Spent gas flows down all round a wafer plate and is pumped off by four ports below. Design the ring that makes it leave evenly, and that also carries the ring above.

Datum: the top edge of a standing sheet cylinder, radius 306 to 307, on which your part rests.
- A key on that edge, 7 wide, 1 thick and 8 high, must pass up through your part into the ring above.
- That ring weighs 3 kg. Its underside is 5 above the datum, from radius 297 to 307, and it needs centring.
- An inner cylinder, 284 in outer radius, runs up past your part. The gas comes down between it and the upper ring, and goes on between the two cylinders to the floor, 116 below the datum.
- Both cylinders stand in grooves in the floor, with 0.3 of play to each side.
- On the way out, the part must pass a strip at radius 313.

Hot hydrogen, ammonia and metal-organic vapour. It lifts out from above for cleaning. 60 a year.

Even flow comes from openings that resist far more than the space behind them. I drill 36 holes of 5 mm, 707 mm² in all. The 0.9 gap at the inner cylinder adds 1,600. Behind them the gas runs sideways between the cylinders by eight ways, two to each port, each 22 wide and 113 high: 19,900 in all. The ports' positions then hardly matter. The holes lie at radius 290.5, midway in the gas's path, and hooks in them lift the ring out.

Graphite with a SiC coat stands the gases and turns easily. The ring runs from radius 285 to 309, which passes the strip with 3.9 to spare once coated.

Its 5 mm plate rests on the cylinder's edge. A spigot 3 deep, 305.5 in radius, centres it inside. On top, a ledge 4 high and 296 in radius centres the upper ring with 1 mm of play before coating.

The gap at the inner cylinder is the larger opening, so it must be even too. The spigot alone can't see to that: its play of 0.4 once coated and the cylinders' 0.3 each come to 1.0, which would let the gap shut on one side and open to 1.8 on the other. Six round noses in the bore, at radius 284.3, therefore centre the ring on the inner cylinder itself, with 0.2 of play once coated. Cold, the gap stays between 0.7 and 1.1, even if the upper ring knocks this one as it goes on. Hot, the cylinder can outgrow the noses' play, and its thin sheet then gives a little where they touch.

An 8 mm wide notch in the outer edge lets the 7 mm key through. It stops at radius 301, short of the ledge and the holes.

The part in FreeCAD (millimetres):

```python
"""Exhaust ring."""

import FreeCAD as App
import Part
from FreeCAD import Vector

EDGE = 0.5
SKIRT_R = 297
LINER_R = 306
KEY_SLOT = 8
KEY_PLAY = 1
EXHAUST_IN, EXHAUST_OUT, EXHAUST_T, EXHAUST_SPIGOT_H, LEDGE_H, SKIRT_PLAY = 285, 309, 5, 3, 4, 1
EXHAUST_HOLES = 36
EXHAUST_HOLE = 5
EXHAUST_HOLE_R = 290.5
NOSES, NOSE_D, NOSE_R = 6, 8, 284.3  # 0.2 clear of the inner cylinder once coated


def tube(inner, outer, height, z=0):
    base = Vector(0, 0, z)
    return Part.makeCylinder(outer, height, base).cut(Part.makeCylinder(inner, height, base))


def key_notch():
    r = KEY_SLOT / 2
    x_in = LINER_R - KEY_PLAY
    x_out = EXHAUST_OUT + r
    z = -EXHAUST_T
    start, end = Vector(x_in, r, z), Vector(x_in, -r, z)
    arc = Part.Arc(start, Vector(x_in - r, 0, z), end).toShape()
    sides = Part.makePolygon([end, Vector(x_out, -r, z), Vector(x_out, r, z), start])
    notch = Part.Face(Part.Wire([arc] + sides.Edges))
    return notch.extrude(Vector(0, 0, 2 * EXHAUST_T))


ring = tube(EXHAUST_IN, EXHAUST_OUT, EXHAUST_T).multiFuse([
    tube(EXHAUST_IN, SKIRT_R - SKIRT_PLAY, LEDGE_H, EXHAUST_T),
    tube(EXHAUST_IN, LINER_R - EDGE, EXHAUST_SPIGOT_H, -EXHAUST_SPIGOT_H),
]).removeSplitter()

# Round noses in the bore keep the gap at the inner cylinder even
nose = Part.makeCylinder(
    NOSE_D / 2,
    EXHAUST_SPIGOT_H + EXHAUST_T + LEDGE_H,
    Vector(NOSE_R + NOSE_D / 2, 0, -EXHAUST_SPIGOT_H),
)
noses = [
    nose.rotated(Vector(0, 0, 0), Vector(0, 0, 1), (i + 0.5) * 360 / NOSES)
    for i in range(NOSES)
]
ring = ring.multiFuse(noses).removeSplitter()

hole = Part.makeCylinder(
    EXHAUST_HOLE / 2,
    EXHAUST_SPIGOT_H + EXHAUST_T + LEDGE_H + 2,
    Vector(EXHAUST_HOLE_R, 0, -EXHAUST_SPIGOT_H - 1),
)
holes = [
    hole.rotated(Vector(0, 0, 0), Vector(0, 0, 1), (i + 0.5) * 360 / EXHAUST_HOLES)
    for i in range(EXHAUST_HOLES)
]
ring = ring.cut(Part.makeCompound(holes))
ring = ring.cut(key_notch()).removeSplitter()

result = ring
Part.show(result)
```
